A light floor robot moves on two driven wheels and needs a tyre for each, 400,000 a year. The rim is PP, 22.0 mm across beside a 24 mm flange and tapering to 21.8 at its open end, 10 mm further out. The axle's centreline is 14 mm above the floor. The wheel swings about an upright axis that lies 13.3 mm inboard of the flange's tyre-side face, inside a round well of 28 mm radius. Each tyre carries about 1.2 N on dusty hard floors and should pull with about 1 N before it slips. Slipping happens often, because the robot turns itself round that way. The tyre is fitted by hand, without adhesive, and must not creep on the rim.

Grip on smooth floors and fitting by hand both ask for a soft elastic ring, and TPE can be moulded at this volume without curing. The outside diameter on the rim is 28 mm, from the axle's height. The tyre is moulded at 27.5 mm, because it grows by about 0.5 mm when it is stretched onto the rim. Moulded at 28 mm it would grow to about 28.5 mm, and the axle would ride about 0.25 mm high, less what the soft tread gives under load.

The inside is made 3% smaller than the rim, 21.3 mm, so the tyre holds by its own stretch. It tapers slightly with the rim. The flange stops it at one side. It is 10 mm wide, the full length of the rim, and even its outer edge swings within 27 mm of the turret's axis.

The tread is crowned by 0.5 mm, so contact stays near the middle of the tyre while it scrubs round. Thirty-two cross grooves, 0.9 wide and 0.7 deep at the crown, give edges that bite and room for dust. About 2.4 mm of rubber remains under them for wear. The mould parts at the crown, where the halves draw off both ways.

The part in build123d (millimetres):

```python
"""Drive tyre. z runs outward along the axle, from 0 at the flange's tyre-side face."""

import functools
import math
from build123d import *

DRAFT, CORE_DRAFT = 1, 0.6
TYRE_STRETCH = 0.03
WHEEL_D = 28  # over the fitted tyre
TYRE_GROWTH = 0.5  # of the outside diameter, as the tyre is stretched onto the rim
WHEEL_W = 10
RIM_D = 22
CUT = Mode.SUBTRACT


def lean(height, draft=DRAFT):
    return abs(height) * math.tan(math.radians(draft))


def plate(w, d, r=0, at=(0, 0)):
    with BuildSketch() as s:
        with Locations(at):
            RectangleRounded(w, d, r) if r else Rectangle(w, d)
    return s.sketch


def prism(outline, z0, z1, draft=DRAFT, mode=Mode.ADD):
    """Extrudes an outline from z0 to z1; its draft narrows it toward z1."""
    faces = [f if f.normal_at().Z > 0 else -f for f in outline.faces()]
    body = extrude(faces, abs(z1 - z0), taper=draft, mode=Mode.PRIVATE)
    add((body if z1 > z0 else body.mirror(Plane.XY)).moved(Pos(0, 0, z0)), mode=mode)


def tyre(d, rim_d, width, treads):
    r, seat = d / 2, rim_d * (1 - TYRE_STRETCH) / 2
    with BuildPart() as p:
        with BuildSketch(Plane.XZ) as s:
            with BuildLine():
                Polyline((r - 0.5, width), (seat - lean(width, CORE_DRAFT), width), (seat, 0), (r - 0.5, 0))
                ThreePointArc((r - 0.5, 0), (r, width / 2), (r - 0.5, width))
            make_face()
            fillet(s.vertices().sort_by(Axis.X)[-2:], 1.2)
        revolve(axis=Axis.Z)
        with PolarLocations(r, treads, 180 / treads):
            prism(plate(1.4, 0.9), 0, width, 0, CUT)
    return p.part


@functools.cache
def make_drive_tyre():
    return tyre(WHEEL_D - TYRE_GROWTH, RIM_D, WHEEL_W, 32)


result = make_drive_tyre()
```
